Fingers must not reach the screw and brake inside a robot's head from below. This part closes the head's underside; 400 a year.

Datum: x from the head's middle, y forward from the frame's rear face, z up from the bench.

- Frame: front face at y 11, M3 threads at x ±42, z 396. Its legs reach to y 21, inner faces at x ±52.2.
- A slide, 40 x 12, moves up and down through the floor at (−16, 44).
- A fixed rail, x −23.5 to −8.5, out to y 25, ends below the floor at z 386.
- An air tube, 4 across, passes at (54.6, 25).
- Cover inside: x ±58; curved front, inner radius 178, its middle at y 63. Lower edge at z 388.
- The tool plate below rises to z 386; the brake's screw heads above end at z 398. The one nearest the frame, 5.5 across, is at (30, 15).
- The brake's body, 47 across at (30, 35), ends at z 401.
- The slide's ball block, x −33 to 1, with its back at y 14.3, comes down to z 393.
- A hand may press on the front rim with 50 N.

Between the tool plate and the brake's screw heads there are 12 mm, so the guard is a flat floor at z 388 with two tabs bent up against the frame. One bend line serves both tabs.

The tabs carry everything. Fifty newtons at the front rim act about 50 mm from them: 2.5 N m. Across the screw holes 33 mm of tab remain, so in 2 mm sheet the stress is 2,500 / (33.2 x 2² / 6) = 113 MPa. S355 keeps a factor of three.

The slide gets an opening with 1 mm all round, too narrow for a finger. A notch lets the rail's end through. Behind y 29 the floor narrows to pass between the frame's legs and leave the air tube free; in front it follows the cover with a 1 mm gap.

Between the tabs the floor runs back to y 14, 3 mm short of the frame. If it ended at y 19, well clear of the bend, the slot would be 8 mm wide. A fingertip can go up to 20 mm into such a slot (ISO 13857), and a screw head of the brake stands right above it, 10 mm over the floor's underside. Into a slot of 3 mm it goes 2 mm at most. The bend ends at y 15, so a relief cut 2 mm wide, in to y 17, parts this edge from the right tab; the rail's notch parts it from the left one.

The tabs' holes lie close to the bend and would be drawn out of shape, so they are drilled after bending. Then it is painted.

The part in OpenSCAD (millimetres):

```openscad
// Head guard.

$fn = 96;
eps = 0.01;

CLEAR_3 = 3.4;  // clearance hole for M3
RAIL_W = 15;  // ball rail 15, ISO 12090
GUIDE_H = 28;
HEAD_W = 118;
HEAD_SIDE = 54;
HEAD_BOW = 10;
HEAD_T = 1;
HEAD_R = (pow(HEAD_W / 2, 2) + pow(HEAD_BOW, 2)) / (2 * HEAD_BOW);
FRAME_T = 11;
Z_RAIL_X = -16;
Z_SEAT = 10;
Z_SLIDE_W = 40;
Z_SLIDE_T = 12;
Z_SLIDE_Y = Z_SEAT + GUIDE_H;
Z_SLIDE_MID = Z_SLIDE_Y + Z_SLIDE_T / 2;
GUARD_T = 2;
GUARD_Z = 388;
GUARD_PLAY = 1;
GUARD_TAB_TOP = 400.5;
GUARD_TABS = [[-50, -26], [34, 50]];
GUARD_CORNER = 29;  // how far it stays clear of the frame's legs and the air tube
GUARD_NOTCH = 26;  // and of the rail
GUARD_SLOT = 3;  // between the tabs, from the frame to the floor: too narrow for a fingertip
GUARD_FIXINGS = [for (x = [-42, 42]) [x, FRAME_T, 396]];

root = FRAME_T + 3 * GUARD_T;

function both(v) = [-v, v];
function around(middle, width) = [middle - width / 2, middle + width / 2];

module patch(xs, ys, r = 0) {
    translate([xs[0], ys[0]])
        offset(r = r) offset(delta = -r)
            square([xs[1] - xs[0], ys[1] - ys[0]]);
}

// The section of a tab: a bent sheet with an inner radius of its thickness.
module folded(t) {
    centre = [FRAME_T + 2 * t, GUARD_Z + 2 * t];
    polygon([
        [FRAME_T, GUARD_TAB_TOP],
        for (a = [180:3.75:270]) centre + 2 * t * [cos(a), sin(a)],
        [root + eps, GUARD_Z],
        [root + eps, GUARD_Z + t],
        for (a = [270:-3.75:180]) centre + t * [cos(a), sin(a)],
        [FRAME_T + t, GUARD_TAB_TOP]
    ]);
}

// The floor of the head, from the root of its tabs forward, and between them back toward the frame.
module guard_outline() {
    half = HEAD_W / 2 - HEAD_T - GUARD_PLAY;
    inner = GUARD_TABS[1][1];
    difference() {
        intersection() {
            union() {
                patch(both(half), [GUARD_CORNER, HEAD_SIDE + HEAD_BOW]);
                patch(both(inner), [root, HEAD_SIDE]);
                // leaves a relief cut beside the right tab
                patch([GUARD_TABS[0][1], GUARD_TABS[1][0] - GUARD_T], [FRAME_T + GUARD_SLOT, GUARD_CORNER + eps]);
            }
            translate([0, HEAD_SIDE + HEAD_BOW - HEAD_R])
                circle(HEAD_R - HEAD_T - GUARD_PLAY, $fn = 720);
        }
        patch([GUARD_TABS[0][1], Z_RAIL_X + RAIL_W / 2 + 2 * GUARD_PLAY], [0, GUARD_NOTCH]);
        patch(around(Z_RAIL_X, Z_SLIDE_W + 2 * GUARD_PLAY), around(Z_SLIDE_MID, Z_SLIDE_T + 2 * GUARD_PLAY), 1);
    }
}

module guard() {
    difference() {
        union() {
            for (tab = GUARD_TABS)
                translate([tab[0], 0, 0])
                    rotate([90, 0, 90])
                        linear_extrude(tab[1] - tab[0])
                            folded(GUARD_T);
            translate([0, 0, GUARD_Z])
                linear_extrude(GUARD_T)
                    guard_outline();
        }
        for (p = GUARD_FIXINGS)
            translate(p - [0, eps, 0])
                rotate([-90, 0, 0])
                    cylinder(d = CLEAR_3, h = GUARD_T + 2 * eps);
    }
}

guard();
```
